- Top of an outrunner motor's bell. It joins the steel magnet ring to the shaft, seats the propeller and must let cooling air through. Heights in mm from the motor's mounting face.
- Shaft: seat 5.525 across, on a collar whose top is at 19.5.
- Propeller: rests at 26.5, hub 13 across, bore 5.
- Steel ring: bore 30.4, top edge at 17; bonded on.
- Fourteen magnets, each 17° of arc, stand in that ring from 7.5 to 15.5 and need even spacing while their glue cures.
- The fixed stator is 28 across up to 15; its coils reach 16.7 within a radius of 12.6.
- 0.3 N m of torque and up to 23,000 rpm; the magnets clear the stator by only 0.2.
- Needed: 8,000 a year.

The 0.2 mm gap asks for a bore and a spigot on one axis, so both are turned in one chucking from 7075-T6. The spigot is 30.42 mm across, a light press that centres the steel ring while the bond sets. A 33 mm rim rests on the ring's edge.

Below the spigot a thin crown reaches 2 mm down beside the magnets. Fourteen notches of 17.4° leave teeth that space the magnets with 0.4° of play. The crown's inside is 28.7 mm, so it passes the stator with 0.35 mm to spare.

Eight spokes, 1.8 mm wide, leave large openings for air. At 0.3 N m each takes 2.6 N at its outer end, which makes about 20 MPa at the hub. The underside slopes up toward the centre and clears the coils by 0.9 mm.

The propeller's seat is a 10 mm boss. It makes the bore 7 mm long, which keeps the bell square on the shaft.

CAD program (CadQuery, mm):

```python
"""Bell cap."""

import math
import cadquery as cq

YOKE_PRESS = 0.02
BELL_D = 33
YOKE_TOP = 17
RIM_TOP = 18.5
YOKE_WALL = 1.3  # carries the warm magnets' flux under 1.7 T
YOKE_BORE = BELL_D - 2 * YOKE_WALL
POLES = 14
MAGNET_ARC = 17
SPIGOT_Z, SPIGOT_BORE, CAP_UNDER = 15.5, 28.7, 19.5
CROWN_Z, CROWN_D, MAGNET_PLAY = 13.5, YOKE_BORE - 0.1, 0.4  # the cap's crown of teeth spaces the magnets; their play in degrees
SEAT_D, SEAT_ROOT, SEAT_Z = 10, 21.5, 26.5
SPOKES, SPOKE_W, VENT_IN, VENT_OUT, CUTTER_R = 8, 1.8, 6.5, 14.3, 1.3
SHAFT_SEAT_D = 5.5


def bell_vent():
    """One opening between two spokes."""
    half = math.pi / SPOKES
    flank = VENT_IN * math.tan(half) - SPOKE_W / 2 / math.cos(half)
    angle = half - math.asin(SPOKE_W / 2 / VENT_OUT)
    x, y = VENT_OUT * math.cos(angle), VENT_OUT * math.sin(angle)
    return (
        cq.Workplane("XY")
        .moveTo(VENT_IN, -flank)
        .lineTo(x, -y)
        .threePointArc((VENT_OUT, 0), (x, y))
        .lineTo(VENT_IN, flank)
        .close()
        .extrude(SEAT_Z)
        .edges("|Z")
        .fillet(CUTTER_R)
    )


def magnet_notch():
    """The gap between two teeth of the crown; it runs out on both sides of the ring."""
    half = math.radians((MAGNET_ARC + MAGNET_PLAY) / 2)
    inner, outer = SPIGOT_BORE / 2 - 2.5, CROWN_D / 2 + 2.5
    flanks = [(r * math.cos(half), s * r * math.sin(half)) for r, s in ((inner, -1), (outer, -1), (outer, 1), (inner, 1))]
    return cq.Workplane("XY").polyline(flanks).close().extrude(SPIGOT_Z)


rim, spigot, crown, bore, seat = BELL_D / 2, (YOKE_BORE + YOKE_PRESS) / 2, CROWN_D / 2, SHAFT_SEAT_D / 2, SEAT_D / 2
cap = (
    cq.Workplane("XZ")
    .polyline([(bore + 0.3, CAP_UNDER), (seat, CAP_UNDER), (SPIGOT_BORE / 2, YOKE_TOP + 0.2), (SPIGOT_BORE / 2, CROWN_Z), (crown - 0.3, CROWN_Z),
               (crown, CROWN_Z + 0.3), (crown, SPIGOT_Z), (spigot, SPIGOT_Z + 0.3), (spigot, YOKE_TOP), (rim, YOKE_TOP), (rim, RIM_TOP - 0.4),
               (rim - 0.4, RIM_TOP), (rim - 1.5, RIM_TOP), (seat, SEAT_ROOT), (seat, SEAT_Z - 0.3), (seat - 0.3, SEAT_Z),
               (bore, SEAT_Z), (bore, CAP_UNDER + 0.3)])
    .close()
    .revolve(360, (0, 0, 0), (0, 1, 0))
)

vent = bell_vent()
for k in range(SPOKES):
    cap = cap.cut(vent.rotate((0, 0, 0), (0, 0, 1), 360 * k / SPOKES))

notch = magnet_notch()
for k in range(POLES):
    cap = cap.cut(notch.rotate((0, 0, 0), (0, 0, 1), 360 * k / POLES))

result = cap
```
